Each of a drone's four arms folds at the body, and this piece is the arm's inner end. Datum: the arm's axis, x outward from the hinge's end face, y toward the pin.

- **Hinge:** a 4 mm pin at x 0, y 13, parallel to z. The body's fork leaves 10.7 mm between its ears, with a 0.8 washer on each side. The ears are rounded 4.5 about the pin and reach z ±12.
- **Tongue:** a half ring on the body lies round you at y below -2, x 0 to 17, inside radius 13.53 at x 0, widening to 13.75 at x 17.
- **Lock:** a hand-turned sleeve, threaded M30 x 2 inside from x 21 to 39, slides over you from the arm's side.
- **Arm:** a carbon tube, 24 outside and 22 inside.

Cables run through the middle and must survive 115° of folding. Thrust is 40 N, 314 mm out, in rain. We need 80,000 a year.

At 80,000 a year I die-cast the shape in A380 and machine only what must fit. The tube's socket and the thread are turned in one chucking, so they share an axis. The pin's hole is reamed.

The socket is 24.2 mm, which leaves 0.1 mm all round for adhesive, and 27 mm deep from x 8 to 35. The outside is 27 mm across, to lie in the half ring. That leaves a 1.4 mm wall, the thinnest ring. There 40 N x 306 mm / 685 mm³ gives about 18 MPa, far below the alloy's yield of some 160.

The M30 x 2 thread runs from x 21 to 35, seven turns. One ear, 9 mm thick, fills the fork with its washers, and pockets above and below it clear the fork's ears.

The inner end keeps a bore of 14 mm at x 0 and 15 mm at x 8, so the cables have room to shift as the arm folds. A bore of 17 to 18 mm would leave only 0.2 mm of metal at the pockets' inner corners, too thin to cast; this one leaves at least 1.6 mm in the casting, and 0.9 mm at the very edge of the mouth at x 0 once that is rounded. The cables drag over its mouth at x 0 at every fold, and a sharp edge there would chafe them. At x 8 it stands 3.5 mm proud of the tube's inside, where the cables' slack slides past. So both its ends are rounded 1 mm, on the lathe, in the same chucking as the socket.

The part in build123d (millimetres):

```python
"""Arm root. With stock, it is the casting before the lathe and the drill."""

from math import atan2, copysign, cos, radians, tan
from build123d import *

PIN_Y = 13
PIN_D = 4
KNUCKLE_R = 4.5
EAR_HALF = 4.5
ROOT_R = 13.5
ROOT_END = 35
THREAD_D = 30
THREAD_X = 21
TUBE_D = 24
TUBE_START = 8
PLANES = {"z": (Plane.XY, 1), "x": (Plane.YZ, 1), "y": (Plane.XZ, -1)}


def slope(angle):
    return tan(radians(angle))


def rect(u0, u1, v0, v1, radius=0):
    return [(u0, v0, radius), (u1, v0, radius), (u1, v1, radius), (u0, v1, radius)]


def contour(corners, level=0, inset=0, axis="z"):
    """A closed sketch through corners (u, v, radius), square to the axis at that level, drawn in by inset."""
    plane, sign = PLANES[axis]
    if sum(a[0] * b[1] - a[1] * b[0] for a, b in zip(corners, [*corners[1:], corners[0]])) < 0:
        corners = corners[::-1]
    points, bends = [Vector(c[0], c[1], sign * level) for c in corners], []
    for k, point in enumerate(points):
        a, b = (point - points[k - 1]).normalized(), (points[(k + 1) % len(points)] - point).normalized()
        turn = atan2(a.cross(b).Z, a.dot(b))
        point += Vector(0, 0, 1).cross(a + b) * (inset / (1 + a.dot(b)))
        if len(corners[k]) > 2 and corners[k][2]:
            radius = max(corners[k][2] - inset * copysign(1, turn), 0.3)
            run = radius * tan(abs(turn) / 2)
            bends.append([point - a * run, point + (b - a).normalized() * radius * (1 / cos(turn / 2) - 1), point + b * run])
        else:
            bends.append([point])
    edges = []
    for bend, following in zip(bends, [*bends[1:], bends[0]]):
        edges += [Edge.make_three_point_arc(*bend)] if len(bend) == 3 else []
        edges.append(Edge.make_line(bend[-1], following[0]))
    return Wire(edges).moved(plane.location)


def blend(*sections, axis="z"):
    """A ruled loft through sections (corners, level) or (corners, level, inset)."""
    return Solid.make_loft([contour(*section, axis=axis) for section in sections], ruled=True)


def stack(corners, *levels, axis="z"):
    """One outline lofted through levels (place, inset): draft, bevels and rounded edges."""
    return blend(*[(corners, *level) for level in levels], axis=axis)


def pad(corners, start, end, draft=0, axis="z"):
    """An extrusion from start to end that narrows by its draft."""
    if draft:
        return stack(corners, (start, 0), (end, abs(end - start) * slope(draft)), axis=axis)
    plane, sign = PLANES[axis]
    return Solid.extrude(Face(contour(corners, start, axis=axis)), plane.z_dir * sign * (end - start))


def turned(profile, u=0, v=0, axis="z"):
    """A profile (radius, place along the axis, corner radius) revolved about the axis through u, v."""
    plane, sign = PLANES[axis]
    face = Face(contour([(p[0], sign * p[1], *p[2:]) for p in profile], axis="y"))
    return Solid.revolve(face, 360, Axis.Z).moved(plane.location * Pos(u, v))


def post(u, v, d, start, end, draft=0, axis="z"):
    """A round boss or hole, d across at its start."""
    return turned([(0, start), (d / 2, start), (d / 2 - abs(end - start) * slope(draft), end), (0, end)], u, v, axis)


def cut(*solids):
    add(list(solids), mode=Mode.SUBTRACT)


stock = 0

crest, socket, end = THREAD_D / 2 + stock, TUBE_D / 2 + 0.1 - stock, ROOT_END + stock
lip = 0 if stock else 1  # the lathe rounds both ends of the cable bore, so that they don't chafe the cables
with BuildPart() as part:
    add(turned([(7, 0, lip), (ROOT_R, 0), (ROOT_R, THREAD_X - 1.5), (crest, THREAD_X), (crest, end - 1.2), (crest - 1.2, end),
                (socket + 0.4, end), (socket, end - 0.4), (socket - stock, TUBE_START + stock), (7.5, TUBE_START + stock, lip)], axis="x"))
    cut(*[pad(rect(-6, 6, PIN_Y - KNUCKLE_R - 0.7, 22, 1), way * EAR_HALF, way * 16, -2) for way in (1, -1)])
    ear = [(-KNUCKLE_R, PIN_Y - KNUCKLE_R, 4.4), (0.5, PIN_Y - KNUCKLE_R), (TUBE_START - 0.5, 10), (TUBE_START - 0.5, PIN_Y + 1), (3, PIN_Y + KNUCKLE_R, 4), (-KNUCKLE_R, PIN_Y + KNUCKLE_R, 4.4)]
    add(stack(ear, (-EAR_HALF, 0.15), (0, 0), (EAR_HALF, 0.15)))
    if not stock:
        cut(post(0, PIN_Y, PIN_D, -6, 6))

result = part.part
```
